Keep fingers, stones and cable ends out of two small gears that walk round a large ring gear as a wheel steers.

Datum: the steering axis, and the flat face from which the guard rises. Both gears have their axes 180 mm out, the driving one at 90° and the sensor's at 54°; both are 33 mm in tip radius. The driving gear's screw head reaches 46 mm above the face, the sensor gear less. They mesh with the ring on their inner side, where a fixed round pad of 155 mm radius also hangs over the ring. M5 threads stand in the face at 72°, 170 and 192 mm out. When the axle rocks, the frame comes down to 60 mm above the face; stay within 230 mm of the axis. Grease and spray. 40 a year.

Forty a year won't pay for a mould, and the shape has two deep pockets and a curved opening, so I print it in PA12 powder. The material is tough, and grease doesn't harm it.

The hood is a slot-shaped block round both gears with a 39 mm end radius. Its pockets are 36 mm in radius, 3 mm clear of the teeth, which leaves 3 mm walls. It is 50 mm high with a 3 mm roof, so the ceiling passes 1 mm over the screw head, and about 10 mm remain to the frame at full rock. It reaches 219 mm from the axis.

Toward the ring it is cut away at a radius of 158 mm, 3 mm outside the pad. Between the pockets some 39 mm stay solid; there two M5 screws sit in 11 mm wells and clamp a 6 mm foot, so the walls carry no screw load.

The part in CadQuery (millimetres):

```python
"""Gear guard. A hood over pinion and encoder gear, open toward the ring. It stands on the base plate."""

import math
import cadquery as cq

CLEAR = {3: 3.4, 4: 4.5, 5: 5.5, 6: 6.6, 8: 9, 10: 11, 12: 13.5, 16: 17.5}  # clearance holes, ISO 273
PAD_D = 310
MODULE = 3
RING_TEETH = 100
PINION_TEETH = 20
GEAR_CENTRES = MODULE * (RING_TEETH + PINION_TEETH) / 2
PINION_ANGLE = 90
ENCODER_ANGLE = 54


def sin(degrees):
    return math.sin(math.radians(degrees))


def cos(degrees):
    return math.cos(math.radians(degrees))


def polar(radius, degrees):
    return radius * cos(degrees), radius * sin(degrees)


PINION_XY, ENCODER_XY = polar(GEAR_CENTRES, PINION_ANGLE), polar(GEAR_CENTRES, ENCODER_ANGLE)
GUARD_SCREWS = [polar(GEAR_CENTRES + r, (PINION_ANGLE + ENCODER_ANGLE) / 2) for r in (-10, 12)]
GUARD_R, GUARD_H, GUARD_WALL, GUARD_FOOT = 39, 50, 3, 6

middle = tuple((a + b) / 2 for a, b in zip(PINION_XY, ENCODER_XY))
slot_length = math.dist(PINION_XY, ENCODER_XY) + 2 * GUARD_R
slot_angle = (PINION_ANGLE + ENCODER_ANGLE) / 2 + 90

guard = (
    cq.Workplane("XY")
    .pushPoints([middle])
    .slot2D(slot_length, 2 * GUARD_R, slot_angle)
    .extrude(GUARD_H)
    .cut(cq.Workplane("XY").circle((PAD_D + 6) / 2).extrude(GUARD_H))
    .faces(">Z")
    .edges()
    .fillet(1.5)
)
gear_space = (
    cq.Workplane("XY")
    .pushPoints([PINION_XY, ENCODER_XY])
    .circle(GUARD_R - GUARD_WALL)
    .extrude(GUARD_H - GUARD_WALL)
)
guard = (
    guard.cut(gear_space)
    .copyWorkplane(cq.Workplane("XY", origin=(0, 0, GUARD_H)))
    .pushPoints(GUARD_SCREWS)
    .cboreHole(CLEAR[5], 11, GUARD_H - GUARD_FOOT)
)

result = guard
```
